- Holds a reading head 1.5 mm off its housing, centred on the slot, in transport and while a fitter bolts it up without gauges. Then it is removed and thrown away. A like spacer does the same at the head's right end.
- Datum: the head's left end face, x away from the head; y into the slot from the housing's face; z from the slot's middle.
- Housing: dovetail mouth 9.6 mm wide, flanks 40°, 1.4 mm deep; rubber lips fill the middle 4 mm.
- Head: from y −1.5 outward; two holes, 2.45 mm wide and 2.1 mm deep, at y −3.8, z ±4; an M2 thread at y −5.2, z −8.1.
- It slides on and off along x, past an end plate with two notches 3.8 mm wide, 8.4 mm apart, 1.4 mm deep.
- Should grip with about 15 N or more, yet slide by hand.
- Easy to notice, so that nobody leaves it on.
- 10,000 a year.

A throwaway part that must spring is best moulded, here in red ABS.

A tongue 1.5 mm thick and 6 mm long lies between head and housing and sets the gap. Two 2.3 mm pegs and one M2 screw fix the spacer to the head through a leg 2.5 mm thick.

From the leg runs a channel, 25 mm long, with walls that taper from 1.6 to 1.1 mm. Its two rails enter the dovetail by 1.25 mm and stay clear of the lips. Next to the leg they can't flex, so they have 0.15 mm of play a side there, and 0.35 mm more at the very end, which enters first. Toward the free end they splay until they are 0.3 mm a side too wide, and so spring against the flanks. I expect a grip of about 20 N, to be tested.

The rails fit the end plate's notches, so the spacer slides straight off once its screw is out.

The part in FreeCAD (millimetres):

```python
"""Left spacer. Built along +x, then mirrored: the finished part runs from the head's end face along -x, against the brief's x."""

from math import radians, sin, tan
import FreeCAD as App
import Part
from FreeCAD import Vector

THICK = 21
MID = THICK / 2
MOUTH_W = 9.6
DOVETAIL_ANGLE = 40
HEAD_GAP = 1.5
DRAFT = 1
SPACER_L, SPACER_H, SPACER_W, SPACER_WALL, SPACER_DRAFT = 25, 5, 13, 1.6, 0.55
LEG_T, LEG_L, LEG_W = 2.5, 19, 14
PEG_D = 2.3
PEG_L = 1.8
PEG_Y = -3.8
PEG_PITCH = 8
SPACER_SCREW = (-5.2, 2.4)
EYE_R = 2.2
SHIM_L = 6  # lies in the gap between head and housing
RAIL_DEEP, RAIL_LAND, RAIL_INSIDE, RAIL_PRESS = 1, 0.25, 3.5, 0.3  # the rails splay and spring into the dovetail: each spacer holds about 20 N
RAIL_PLAY, RAIL_LEAD = 0.15, 0.35  # a side: play at the leg, where the rails can't spring, and a lead-in at the end that enters first


def outline(x, points, radii={}):
    """Wire of the closed polygon through the (y, z) points at x, with the corners in radii (index: radius) rounded."""
    corners = [Vector(x, y, z) for y, z in points]
    count = len(corners)
    starts, ends, arcs = [], [], []
    for i, corner in enumerate(corners):
        if i not in radii:
            starts.append(corner)
            ends.append(corner)
            arcs.append(None)
            continue
        r = radii[i]
        back = (corners[i - 1] - corner).normalize()
        ahead = (corners[(i + 1) % count] - corner).normalize()
        half = back.getAngle(ahead) / 2
        start = corner + back * (r / tan(half))
        end = corner + ahead * (r / tan(half))
        middle = corner + (back + ahead).normalize() * (r / sin(half) - r)
        starts.append(start)
        ends.append(end)
        arcs.append(Part.Arc(start, middle, end).toShape())
    edges = []
    for i in range(count):
        if arcs[i]:
            edges.append(arcs[i])
        edges.append(Part.LineSegment(ends[i], starts[(i + 1) % count]).toShape())
    return Part.Wire(edges)


def dovetail(depth):
    """Half the width of the housing's mouth at that depth."""
    return MOUTH_W / 2 + depth * tan(radians(DOVETAIL_ANGLE))


def mirrored(half):
    """Corners of an outline that is symmetric about its first axis."""
    return [*[(u, -v) for u, v in half], *half[::-1]]


def shipping_spacer(leg_length):
    """From the head's end face along +x, about the middle plane: a sprung channel with two rails, a leg, a shim and two pegs."""
    eye = (SPACER_SCREW[0], SPACER_SCREW[1] - MID)
    sections = []
    for x, splay in ((0, -RAIL_PLAY - RAIL_LEAD), (LEG_T, -RAIL_PLAY), (SPACER_L, RAIL_PRESS)):
        lean, tip = x * tan(radians(SPACER_DRAFT)), RAIL_DEEP + RAIL_LAND
        outside = [(lean - SPACER_H, SPACER_W / 2 - lean), (0, SPACER_W / 2 - lean)]
        rail = [(0, dovetail(0) + splay), (RAIL_DEEP, dovetail(RAIL_DEEP) + splay), (tip, dovetail(RAIL_DEEP) + splay)]
        inside = [(tip, RAIL_INSIDE + lean + min(splay, 0)), (SPACER_WALL - SPACER_H - lean, SPACER_W / 2 - SPACER_WALL + lean)]
        sections.append(outline(x, mirrored(outside + rail + inside), {0: 2, 6: 0.9, 7: 0.9, 13: 2}))
    channel = Part.makeLoft(sections, True, True)

    sections = []
    for x in (0, LEG_T):
        inset = x * tan(radians(DRAFT))
        sections.append(outline(x, [
            (-leg_length + inset, -LEG_W / 2 + inset),
            (eye[0] - EYE_R + inset, -LEG_W / 2 + inset),
            (eye[0] - EYE_R + inset, eye[1] - EYE_R + inset),
            (-0.3 - inset, eye[1] - EYE_R + inset),
            (-0.3 - inset, LEG_W / 2 - inset),
            (-leg_length + inset, LEG_W / 2 - inset),
        ], {0: 0.8 - inset, 1: 0.8 + inset, 2: 0.8 - inset, 5: 0.8 - inset}))
    leg = Part.makeLoft(sections, True, True)
    spacer = channel.fuse(leg)
    spacer = spacer.cut(Part.makeCylinder(2.3 / 2, LEG_T, Vector(0, *eye), Vector(1, 0, 0)))

    sections = []
    for x in (-SHIM_L, 0):
        inset = -x * tan(radians(SPACER_DRAFT))
        sections.append(outline(x, [
            (-HEAD_GAP + inset, -SPACER_W / 2 + inset),
            (-inset, -SPACER_W / 2 + inset),
            (-inset, SPACER_W / 2 - inset),
            (-HEAD_GAP + inset, SPACER_W / 2 - inset),
        ]))
    shim = Part.makeLoft(sections, True, True)
    spacer = spacer.fuse(shim)
    for k in (-1, 1):
        peg = Part.makeCone(
            PEG_D / 2, PEG_D / 2 - 0.05, PEG_L,
            Vector(0, PEG_Y, k * PEG_PITCH / 2), Vector(-1, 0, 0),
        )
        spacer = spacer.fuse(peg)
    return spacer.removeSplitter()


result = shipping_spacer(LEG_L).mirror(Vector(0, 0, 0), Vector(1, 0, 0))
Part.show(result)
```
